A robot arm's connector box is closed at the back by a screwed steel plate that carries the sockets. This part keeps paper dust and splashes out of the joint.

- Datum: the plate's centre, x up, y across.
- The box's milled face runs from y = -148 to 148 and starts at x = -76.
- The plate is 3 mm thick. Its flat runs from x = -74 to 69.5, where it bends outward.
- The box's opening is 110 high and 266 wide with 8 mm corners, centred at x = -4. It must stay free for wiring.
- M5 screws stand at (±42.5, ±141.5), (58, ±50) and (-66, ±50).
- The plate comes off for service and goes back on the same seal.
- 300 a year.

The joint is flat and wide, its screws are up to 100 mm apart, and it is opened again in service. A soft flat sheet suits that better than a cord in a milled groove, which would have to fit into the 4 mm that some screws leave beside the opening. I choose NBR, 1 mm thick, and count on the screws pressing it to about 0.8.

The outline is 140 × 296 mm, centred on the opening. That leaves a band 15 mm wide all round. Its upper edge lies at x = 66, so it stays 3.5 mm short of the plate's bend and is pressed only by flat metal.

The screw holes are 5.5 mm. Those at the sides keep 3.75 mm of rubber to the outer edge and 5.75 mm to the window, so the seal runs unbroken inside the screws.

A laser cuts it from sheet. At 300 a year no cutting die is needed.

The part in CadQuery (millimetres):

```python
"""Plate gasket."""

import cadquery as cq


def corners(middle_x, long, wide):
    return [(middle_x + x * long / 2, y * wide / 2) for x, y in ((1, 1), (-1, 1), (-1, -1), (1, -1))]


CLEARANCE = {3: 3.4, 4: 4.5, 5: 5.5, 6: 6.6, 8: 9, 10: 11, 12: 13.5, 16: 17.5, 20: 22}
GASKET_FREE = 1
DUCT_TOP = 156
BOX_WIDE = 296
BOX_BOTTOM = 8
BOX_WALL = 13
PLATE_HIGH = DUCT_TOP - BOX_BOTTOM
PLATE_WINDOW, PLATE_WINDOW_X = (110, BOX_WIDE - 2 * BOX_WALL - 4, 8), -4
PLATE_HOLES = corners(0, PLATE_HIGH - BOX_WALL - 50, BOX_WIDE - BOX_WALL) + corners(PLATE_WINDOW_X, 124, 100)


def oblong(long, wide, corner, thick):
    return (
        cq.Workplane("XY", origin=(PLATE_WINDOW_X, 0, 0))
        .rect(long, wide)
        .extrude(thick)
        .edges("|Z")
        .fillet(corner)
    )


result = (
    oblong(PLATE_HIGH + 2 * PLATE_WINDOW_X, BOX_WIDE, 4, GASKET_FREE)
    .cut(oblong(*PLATE_WINDOW, GASKET_FREE))
    .faces(">Z")
    .workplane(origin=(0, 0, 0))
    .pushPoints(PLATE_HOLES)
    .hole(CLEARANCE[5])
)
```
